A formed ABS front panel is held to a robot's frame at several heights, and this part bridges the gap at one of them. The bracket's flat face stands 222 mm ahead of the robot's axis, with an M4 nut in the middle plane, 580 mm above the floor. The panel's curved inner surface, supplied as data, lies about 248 mm ahead there and has a round 8 mm window in line with the nut. The panel hangs from above, so this point must allow ±2 mm in height. An M4 × 12 cap screw is driven from outside, with its head hidden. A push of up to 90 N may land here. 200 are required a year.

The part is a spacer bonded to the panel and screwed to the bracket. It is 28 mm wide, 18 mm high and about 26 mm deep. Its outer face copies the panel's curve less a 0.2 mm glue line, which gives roughly 420 mm² of bond round the screw's recess; 90 N over that is 0.2 MPa.

The curve belongs to this one spot, so sintering PA12 beats machining, and no tool is needed.

The screw's head seats 6 mm from the bracket, which leaves 6 mm of the 12 mm screw for sheet and nut. Both the 4.5 mm shank hole and the 8 mm head recess are stretched upright by 4 mm. The panel can then settle to its height from above without being strained here. Its window can stay round: the screw, 16 mm long with its head, goes through it whole into the recess, which is 20 mm deep, and shifts there to the nut's height. The 3 mm key, 3.5 mm over its corners, then still passes the window up to (8 − 3.5) / 2 = 2.25 mm off its middle. The shank hole allows (8.5 − 4) / 2 = 2.25 mm each way too, so the ±2 mm is met.

The model, in build123d:

```python
"""Front lower block."""

import math
from functools import cache
from build123d import *

UP = (0, 0, 1)
BACK = (1, 0, 0)
SIDES = (-1, 1)  # left, right
CUT, KEEP = Mode.SUBTRACT, Mode.INTERSECT


def polar(r, angle):
    return r * math.cos(math.radians(angle)), r * math.sin(math.radians(angle))


def circle_of(count, r, first=0):
    return [polar(r, first + 360 * k / count) for k in range(count)]


WALL = 3
BOND = 0.2
HEM_R = 255  # radius of the covers at their lower edge
CLOAK = [  # z, front, back, half width
    (290, -HEM_R, HEM_R, HEM_R), (335, -HEM_R, HEM_R, HEM_R), (400, -254.5, 254.5, 254.5), (510, -253, 252, 253), (620, -250, 248, 249), (730, -247, 241, 243), (830, -245, 231, 233),
    (920, -242, 218, 219), (990, -234, 203, 202), (1050, -219, 181, 180), (1100, -197, 155, 155), (1150, -156, 118, 122)]
TORSO = [  # the slimmer body that shows inside the fold of each flank
    (280, -246, 246, 246), (400, -243, 241, 241), (510, -239, 236, 234), (620, -234, 229, 225), (730, -226, 218, 213), (830, -218, 207, 202),
    (920, -210, 196, 191), (990, -202, 186, 182), (1050, -193, 176, 173), (1100, -183, 167, 165), (1145, -169, 159, 157), (1190, -146, 148, 146)]
FOLD = [  # the U fold of the left flank from chest to back: its root on the torso, its crest on the cloak
    ((-120, -24, 1175), (-140, -21, 1175)), ((-172, -25, 1115), (-186, -19, 1115)), ((-183, -45, 1070), (-206, -40, 1070)),
    ((-181, -69, 1028), (-209, -70, 1028)), ((-172, -106, 950), (-202, -116, 950)), ((-156, -138, 860), (-189, -146, 860)),
    ((-139, -165, 758), (-174, -172, 754)), ((-124, -188, 653), (-155, -194, 640)), ((-105, -207, 559), (-134, -213, 534)),
    ((-81, -221, 491), (-108, -230, 440)), ((-45, -233, 449), (-62, -246.5, 378)), ((0, -238.5, 437), (0, -255, 358)),
    ((44, -234, 446), (60, -247, 372)), ((78, -222, 488), (116, -225.5, 425)), ((99, -209, 553), (147, -204.5, 522)),
    ((120, -188, 645), (162, -188, 628)), ((138, -161, 748), (172, -168, 742)), ((146, -137, 850), (180, -139, 850)),
    ((154, -112, 940), (182, -110, 940)), ((160, -85, 1010), (180, -74, 1010)), ((168, -42, 1058), (175, -36, 1058)),
    ((150, -24, 1095), (166, -20, 1095)), ((100, -28, 1175), (120, -25, 1175))]
FOLD_BLEND = 14
PLATE_Z = 85
PLATE_T = 7.94
PLATE_TOP = PLATE_Z + PLATE_T
PILLAR_L = 179
DECK_T = 4.76
FRAME_L = 275
DECKS = [PLATE_TOP + PILLAR_L + PLATE_T + k * (FRAME_L + DECK_T) for k in range(4)]
NOSES = [(-222, 222), (-215, 196), (-142, 132)]  # faces of the front and rear cover brackets on the upper decks
BRACKET_RISE = 20
BLOCK_H = 18
BLOCK_SEAT = 6
FLOAT = 4  # the covers hang from the top brackets; all fixings below are upright slots
FLOATS = (FLOAT, FLOAT, 0)
LEVELS = [z + BRACKET_RISE for z in DECKS[1:]]
SCREW_WINDOW = 8


def block(x0, x1, y0, y1, z0, z1, mode=Mode.ADD):
    with Locations(((x0 + x1) / 2, (y0 + y1) / 2, (z0 + z1) / 2)):
        Box(abs(x1 - x0), abs(y1 - y0), abs(z1 - z0), mode=mode)


def rod(d, start, way, length, mode=Mode.ADD):
    with Locations(Plane(start, z_dir=way).location):
        Cylinder(d / 2, length, align=(Align.CENTER, Align.CENTER, Align.MIN), mode=mode)


def pad(size, r, z0, z1, plane=Plane.XY, mode=Mode.ADD):
    """A rectangle with corners of radius r, or a slot if r is None, from z0 to z1 over a plane."""
    with BuildSketch(plane.offset(z0)) as outline:
        RectangleRounded(*size, r) if r else SlotOverall(*size)
    extrude(outline.sketch, z1 - z0, dir=plane.z_dir, mode=mode)


def upright_slot(d, travel, y, z, x0, x1):
    """A hole along x that is longer in z by travel."""
    if travel:
        pad((d + travel, d), None, x0, x1, Plane((0, y, z), x_dir=UP, z_dir=BACK), CUT)
    else:
        rod(d, (x0, y, z), BACK, x1 - x0, CUT)


def closed_curve(points):
    return Wire([Edge.make_spline(points, periodic=True, parameters=list(range(len(points) + 1)))])


def neighbours(rows, k):
    return rows[max(k - 1, 0)], rows[min(k + 1, len(rows) - 1)]


def lofted(rows, inset):
    """A smooth body through oval sections, inset square to its surface."""
    sections = []
    for k, row in enumerate(rows):
        below, above = neighbours(rows, k)
        front, back, half = (row[i] - way * inset * math.hypot(1, (above[i] - below[i]) / (above[0] - below[0])) for i, way in ((1, -1), (2, 1), (3, 1)))
        sections.append(closed_curve([Vector((front + back) / 2 + (back - front) / 2 * s, half * c, row[0]) for c, s in circle_of(24, 1)]))
    return Solid.make_loft(sections)


def largest_face(shape):
    return shape.faces().sort_by(SortBy.AREA)[-1]


def fold_lines():
    """Lines along the fold. Across it the slope is rounded off, and runs out of torso and cloak at FOLD_BLEND at most."""
    bodies, sections = [largest_face(lofted(rows, 0)) for rows in (TORSO, CLOAK)], []
    for k, ends in enumerate(FOLD):
        root, crest = map(Vector, ends)
        before, after = (Vector(a) + Vector(b) for a, b in neighbours(FOLD, k))
        step, halves = (crest - root) / 4, []
        for corner, body, way in zip((root, crest), bodies, SIDES):
            normal = body.normal_at(corner)
            level = normal.cross(after - before).normalized()
            steep = math.degrees(math.atan2(step.dot(normal), step.dot(-level)))
            eased = step.rotate(Axis((0, 0, 0), normal.cross(-level)), max(steep - FOLD_BLEND, 0))
            corner -= normal * min(eased.dot(normal), (step - eased).dot(normal)) * max(way, 0)
            halves.append([corner + v * way for v in (-step, (eased - step) / 4, eased, eased * 2, (eased + normal) * 3)][::way])
        sections.append(halves[0] + [(halves[0][-1] + halves[1][0]) / 2] + halves[1])
    return list(zip(*sections))


def scoop(inset):
    """What the fold takes out of the cloak's left side."""
    loop = lambda u: Wire([Edge.make_spline(list(u), parameters=list(range(len(u)))), Edge.make_line(u[-1], u[0])])
    lines = fold_lines()
    if inset:
        slope = Shell.make_loft(map(loop, lines)).faces().sort_by(Axis.Z)[0]
        way = math.copysign(inset, slope.normal_at(0.5, 0.5).Y)
        lines = [[p + slope.normal_at(p) * way for p in line] for line in lines]
    loops = [loop(u) for u in ([Vector(p.X, -1, p.Z) for p in lines[0]], *lines, [Vector(p.X * 1.5, -300, p.Z) for p in lines[-1]])]
    shells = [Shell.make_loft(part) for part in (loops[:2], loops[1:-1], loops[-2:])]
    return Solid(Shell([Face(loops[0]), Face(loops[-1])] + [face for shell in shells for face in shell.faces()]))


@cache
def skin(inset=0):
    """The body from hem to shoulder, as one solid."""
    left = scoop(inset)
    with BuildPart() as part:
        add(lofted(CLOAK, inset))
        add([left, left.mirror(Plane.XZ)], mode=CUT)
        add(lofted(TORSO, inset))
    return part.part


def screwed_block(x, z, travel):
    """Bonded inside the front or rear panel, and screwed from outside to the bracket whose face lies at x."""
    seat, far = x + math.copysign(BLOCK_SEAT, x), math.copysign(300, x)
    with BuildPart() as part:
        block(x, far, -14, 14, z - BLOCK_H / 2, z + BLOCK_H / 2)
        add(skin(WALL + BOND), mode=KEEP)
        upright_slot(4.5, travel, 0, z, *sorted((x, seat)))
        upright_slot(SCREW_WINDOW, travel, 0, z, *sorted((seat, far)))
    return part.part


level = 0

result = screwed_block(NOSES[level][0], LEVELS[level], FLOATS[level])
```
